Under a drone hangs an action camera in a frame that opens below. Design the frame's upper part. Datum: middle of the camera's pocket; X left, Y aft, Z up, mm.
- Camera: 59 x 29 x 41 (X, Y, Z), up to 65 g, pressed up by foam. Its lens, 22 across, looks forward at X 16, Z 4.9; its screen faces aft; its button is on top at (19.5, 1.5).
- Mount above: three fingers, 3 thick with 3.15 gaps, centred on X 0; M5 screw along X at Y -4, Z 31.2. They hang from a plate whose underside is at Z 39.9, and end in a radius of 7.5 about the screw. They clamp the frame at any tilt from level to 45° down.
- Gate below: meets at Z -13.5. It turns on a 2 x 30 pin along Y at X 33.6, with a 14 long knuckle in the middle. Its springy catch, at X -31.7, has a window 5.4 wide whose top edge is at Z 0.75.
- 30,000 a year.

The camera goes in from below, so this part is an upturned box, 59.5 x 29.5 mm inside. Its sides and top are 1.6 mm thick. Front and back are open windows with lips 2.2 mm wide, which hold the camera and leave its lens and screen in view. A slot of 8 x 7 mm leaves the button free.

Two fingers, 3 mm thick, stand on the roof and fill the mount's 3.15 mm gaps. They turn on the screw, and their flat faces are the brake, so tilting needs no further parts.

At the hinge, two knuckles 5 mm across flank the gate's. Their 1.92 mm holes grip the 2 mm pin, so it can't wander out. On the other side a barb 5 mm wide enters the catch's window. It reaches 1.2 mm into the window, with a slope below for the catch to ride over and a flat ledge on top to hold it.

ABS is tough enough for knocks. The mould parts at the hinge's height, with slides only for the cross holes and the barb.

CAD program (OpenSCAD, mm):

```openscad
// Camera frame.

$fn = 96;
eps = 0.01;

DRAFT = 1;
BAY_PLAY = 1.1;
TILT_Y = -2;
TILT_Z = 71.5;
FINGER = 3;
FINGER_GAP = 3.15;
FINGER_R = 7.5;
TILT_BORE = 5.3;
CAMERA_SIZE = [59, 29, 41];
CAMERA_Y = 2;
CAMERA_Z = 40.3;
CAMERA_PLAY = 0.25;
FRAME_WALL = 1.6;
FRAME_CHEEK = 1.4;
FRAME_LIP = 2.2;
FRAME_R = 4;
FRAME_SPLIT = -13.5;
SHUTTER_AT = [19.5, 1.5];
SHUTTER_SLOT = [8, 7];
SHUTTER_R = 3;
HINGE_D = 5;
HINGE_PIN_LENGTH = 30;
HINGE_MIDDLE = 14;
PIN_TIGHT_D = 1.92;
CATCH_LEDGE = 14;
BARB_WIDTH = 5;
CATCH_BARB = 1.2;

FRAME_HALF = [
    CAMERA_SIZE[0] / 2 + CAMERA_PLAY,
    CAMERA_SIZE[1] / 2 + CAMERA_PLAY,
    (CAMERA_SIZE[2] + BAY_PLAY) / 2  // foam in the gate presses the camera up
];
HINGE_X = FRAME_HALF[0] + FRAME_WALL + HINGE_D / 2 - 0.3;
CATCH_X = -FRAME_HALF[0] - FRAME_WALL - 0.35;

axis_y = TILT_Y - CAMERA_Y;
axis_z = TILT_Z - CAMERA_Z;
ledge = FRAME_SPLIT + CATCH_LEDGE;

// What the draft adds to each side over a height.
function draft_grow(height) = height * tan(DRAFT / 2);

// Extrude a profile drawn in XZ, to both sides of y = 0.
module along_y(length) {
    rotate([90, 0, 0]) linear_extrude(length, center = true) children();
}

// Extrude a profile drawn in YZ, to both sides of x = 0.
module along_x(length) {
    rotate([90, 0, 90]) linear_extrude(length, center = true) children();
}

// A drafted outline that has the given half width at its free end z1.
module taper(half, z0, z1) {
    low = half + draft_grow(z1 - z0);
    polygon([[-low, z0], [low, z0], [half, z1], [-half, z1]]);
}

// The same outline with its upper corners rounded.
module rounded_taper(half, z0, z1, r) {
    low = half + draft_grow(z1 - z0);
    centre = half + draft_grow(r) - r / cos(DRAFT / 2);
    hull() {
        polygon([[-low, z0], [low, z0], [0, z1 - r]]);
        for (side = [-1, 1])
            translate([side * centre, z1 - r]) circle(r);
    }
}

// Knuckle fingers at those X, from their root to a round end about the tilt axis.
module fingers(places, root_z) {
    reach = FINGER_R + 1;
    half = FINGER / 2 - draft_grow(reach);
    for (x = places)
        translate([x, 0, 0])
            intersection() {
                along_x(2 * FINGER) {
                    translate([axis_y, axis_z]) circle(FINGER_R);
                    polygon([
                        [axis_y - FINGER_R, axis_z],
                        [axis_y - FINGER_R - 0.2, root_z],
                        [axis_y + FINGER_R + 0.2, root_z],
                        [axis_y + FINGER_R, axis_z]
                    ]);
                }
                along_y(60) taper(half, root_z - 1, axis_z + reach);
            }
}

module knuckle_bore() {
    translate([0, axis_y, axis_z])
        rotate([0, 90, 0]) cylinder(d = TILT_BORE, h = 24, center = true);
}

// The frame as a drafted block about the pocket's middle, grown by so much.
module frame_block(grow, corner) {
    x = FRAME_HALF[0] + grow;
    y = FRAME_HALF[1] + min(grow, FRAME_CHEEK);
    z = FRAME_HALF[2] + grow;
    z0 = FRAME_SPLIT - (grow <= 0 ? 1 : 0);
    intersection() {
        along_y(60) rounded_taper(x, z0, z, corner);
        along_x(100) taper(y - draft_grow(1), z0 - 1, z + 1);
    }
}

module frame_window() {
    along_y(80)
        rounded_taper(FRAME_HALF[0] - FRAME_LIP, FRAME_SPLIT - 1, FRAME_HALF[2] - FRAME_LIP, FRAME_LIP);
}

module along_hinge(d, length) {
    translate([HINGE_X, 0, FRAME_SPLIT])
        rotate([90, 0, 0]) cylinder(d = d, h = length, center = true);
}

difference() {
    union() {
        difference() {
            frame_block(FRAME_WALL, FRAME_R);
            frame_block(0, 1);
            frame_window();
        }
        fingers([-(FINGER + FINGER_GAP) / 2, (FINGER + FINGER_GAP) / 2], FRAME_HALF[2] + 0.5);
        along_hinge(HINGE_D, HINGE_PIN_LENGTH);

        // barb for the gate's catch
        along_y(BARB_WIDTH)
            polygon([
                [CATCH_X + 0.6, ledge - 6],
                [CATCH_X + 0.6, ledge],
                [CATCH_X - CATCH_BARB, ledge],
                [CATCH_X - CATCH_BARB, ledge - 0.6]
            ]);
    }

    // shutter slot
    translate([SHUTTER_AT[0], SHUTTER_AT[1], FRAME_HALF[2] - eps])
        linear_extrude(FRAME_WALL + 2 * eps)
            offset(r = SHUTTER_R)
                square([SHUTTER_SLOT[0] - 2 * SHUTTER_R, SHUTTER_SLOT[1] - 2 * SHUTTER_R], center = true);

    knuckle_bore();
    along_hinge(PIN_TIGHT_D, HINGE_PIN_LENGTH + 2 * eps);

    // room for the gate's middle knuckle
    along_hinge(HINGE_D + 0.3, HINGE_MIDDLE + 0.4);
}
```
